Lid for a robot vacuum's lift-out dust bin. It seals the bin, latches, and is the grip by which the bin is lifted. Measure forward from the bin's rear face, and up or down from its rim.
- Bin: 128 × 45 mm, corners 10, with a central nose 68 wide reaching 66 forward.
- Foam ring between rim and lid: 3 wide, 1.6 thick, to be squeezed to 1.0.
- Hinge pins: 2 mm, 3.6 behind the rear face, 2.4 below the rim, free from 46 to 50 either side of centre. The lid swings 197°.
- Latch: a barb on the nose, 7 wide, tip at 67.5, underside 8 below the rim.
- The robot has a fixed rib, 10 wide, rear face at 70.3, underside 10.7 below the rim. The lid must click under it and hold the bin with about 7 N.
- Room above the rim: 3 mm.
- Dust should be visible. Full bin: about 0.3 kg.
- 100,000 a year.

A raised handle won't fit in 3 mm of room, so the grip is sunk: two finger wells of 18 × 24 mm, 15 mm deep, leave a 7 mm bar between them. They cost about 15 ml of dust space.

Clear ABS shows the dust and bends enough for a moulded catch. The plate is 1.6 mm thick and lies 1 mm above the rim, as the foam asks.

The catch is a blade 14 mm wide, 1.5 thick at its root and 29.5 long. Its inner hook grips 0.8 mm under the barb. Its outer lip passes 0.7 mm under the robot's rib. The lip gives a thumb no hold: both its faces slope outward, so pressing on them pushes the hook further under the barb. A blade that ended just below the lip, 15.5 mm long, would leave a gap of only 2.4 mm behind its foot, so this one runs 14 mm further down. It hangs 9.5 mm below the nose, which is 19 mm deep, and 3.8 mm below the bin's inlet spout, which stands 5 mm behind it, so a fingertip can hook its foot from below. In the robot it clears the roller housing by 1.5 mm when the roller floats right up. Freeing the hook by a pull at this lower foot strains the root by about 1.6 % if the plate is taken as rigid. That is high for ABS, and the window above the hook leaves only about 3.4 mm of the inner corner between blade and plate on either side, which loads it more, so repeated opening has to be tested. This corner is in tension as the hook is freed. It has a radius of 0.75 mm, half the blade's thickness, as a sharp one would raise the strain there further.

Hinge lugs 4 mm wide have 2.2 mm holes, formed by side pins. A window above the hook lets the mould form it without another slide.

The part in CadQuery (millimetres):

```python
"""Bin lid. Hinged at the back; its catch is pulled forward to open. Two finger wells leave the handle between them.
Drawn in its place in the robot: forward is -y, the bin's rear face lies at y = 58 and its rim at z = 74."""

import math

import cadquery as cq

DRAFT = 0.6
FREE_DRAFT = 1
PIN = 2
BIN = (-64, 64, 13, 58)
BIN_NOSE = (-34, 34, -8, 24)
NOSE_FOOT = 55
BIN_TOP = 74
BIN_WALL = 1.6
BIN_LID = BIN_TOP + 1
BIN_HINGE = (61.6, 71.6)
BIN_LID_LUG = (46.3, 50.3)
CATCH_W, HOOK_W, CATCH_Y, CATCH_Z, HOOK_PLAY = 14, 7, (-11.6, -10.1), 66, 0.12  # the lid's catch: widths of blade and hook, the blade's faces, the barb's height
CATCH_REACH = 1.4
CATCH_FOOT, CATCH_ROOT = NOSE_FOOT - 9.5, 0.75  # the blade's foot, which a fingertip hooks from below; the radius at its root
DETENT_Z = 63.3
GRIP_X, GRIP_Y, GRIP = 12.6, 31, (18, 24, 15)  # two finger wells: width, length, depth


def both(points):
    return [(s * x, y) for x, y in points for s in (1, -1)]


def patch(x0, x1, y0, y1):
    """A rectangle of the lid's plate."""
    return cq.Workplane("XY", origin=(x0, y0, BIN_LID)).box(x1 - x0, y1 - y0, BIN_WALL, centered=False)


def hook_window():
    """The room over the catch's hook, through which the mould forms it."""
    y0, y1 = CATCH_Y[1] - 0.1, CATCH_Y[1] + CATCH_REACH
    height = BIN_LID + BIN_WALL - (CATCH_Z - HOOK_PLAY)
    spread = 2 * height * math.tan(math.radians(DRAFT))
    return (
        cq.Workplane("XY", origin=(0, (y0 + y1) / 2, BIN_LID + BIN_WALL))
        .rect(HOOK_W + spread, y1 - y0 + spread)
        .extrude(-height, taper=DRAFT)
    )


(outer, inner), (y, z), (width, length, depth), top = CATCH_Y, BIN_HINGE, GRIP, BIN_LID + BIN_WALL
wells, lugs = both([(GRIP_X, GRIP_Y)]), both([(sum(BIN_LID_LUG) / 2, y - 1.2)])
lug_width = BIN_LID_LUG[1] - BIN_LID_LUG[0]

# plate
lid = (
    patch(*BIN).edges("|Z").fillet(10)
    .union(patch(*BIN_NOSE).edges("|Z").fillet(5))
    .union(patch(-CATCH_W / 2, CATCH_W / 2, outer, 0))
    .union(cq.Workplane("XY", origin=(0, 0, BIN_LID)).pushPoints(lugs).rect(lug_width, 7).extrude(BIN_WALL))
)

# hinge lugs
hinge = (
    cq.Workplane("YZ")
    .moveTo(y - 2.34, BIN_LID)
    .lineTo(y - 2.3, z)
    .threePointArc((y, z - 2.3), (y + 2.3, z))
    .lineTo(y + 2.3, BIN_LID)
    .close()
    .extrude(BIN[1], both=True)
    .intersect(
        cq.Workplane("XY", origin=(0, 0, BIN_LID))
        .pushPoints(lugs)
        .rect(lug_width, 7)
        .extrude(z - 3 - BIN_LID, taper=DRAFT)
    )
)
pin = cq.Workplane("YZ").center(y, z).circle((PIN + 0.2) / 2).extrude(BIN[1], both=True)
lid = lid.union(hinge).cut(pin)

# catch
bulge = CATCH_ROOT * (1 - math.sqrt(0.5))
blade = (
    cq.Workplane("YZ")
    .moveTo(inner + CATCH_ROOT, BIN_LID)
    .threePointArc((inner + bulge, BIN_LID - bulge), (inner, BIN_LID - CATCH_ROOT))  # rounds the corner under the plate
    .lineTo(inner - 0.3, CATCH_FOOT)
    .lineTo(outer, CATCH_FOOT)
    .lineTo(outer - 0.15, DETENT_Z - 3.8)
    .lineTo(outer - CATCH_REACH, DETENT_Z - 1.7)
    .lineTo(outer - CATCH_REACH, DETENT_Z - 1.2)
    .lineTo(outer, DETENT_Z + 0.8)
    .lineTo(outer, BIN_LID)
    .close()
    .extrude(CATCH_W, both=True)
    .intersect(
        cq.Workplane("XY", origin=(0, 0, top))
        .rect(CATCH_W, 40)
        .extrude(CATCH_FOOT - 1 - top, taper=DRAFT)
    )
)
hook = (
    cq.Workplane("YZ")
    .polyline([
        (outer + 0.5, CATCH_Z - HOOK_PLAY),
        (inner + CATCH_REACH, CATCH_Z - HOOK_PLAY),
        (inner + CATCH_REACH, CATCH_Z - 0.7),
        (outer + 0.5, CATCH_Z - 5),
    ])
    .close()
    .extrude(HOOK_W / 2, both=True)
)
lid = lid.union(blade).union(hook).cut(hook_window())

# finger wells, their corners rounded by 4 inside
well_walls = (
    cq.Workplane("XY", origin=(0, 0, BIN_LID))
    .pushPoints(wells)
    .rect(width - 8, length - 8)
    .offset2D(4 + BIN_WALL)
    .extrude(-depth, taper=FREE_DRAFT)
)
well_pockets = (
    cq.Workplane("XY", origin=(0, 0, top))
    .pushPoints(wells)
    .rect(width - 8, length - 8)
    .offset2D(4)
    .extrude(-depth, taper=FREE_DRAFT)
)
result = lid.union(well_walls).cut(well_pockets)
```
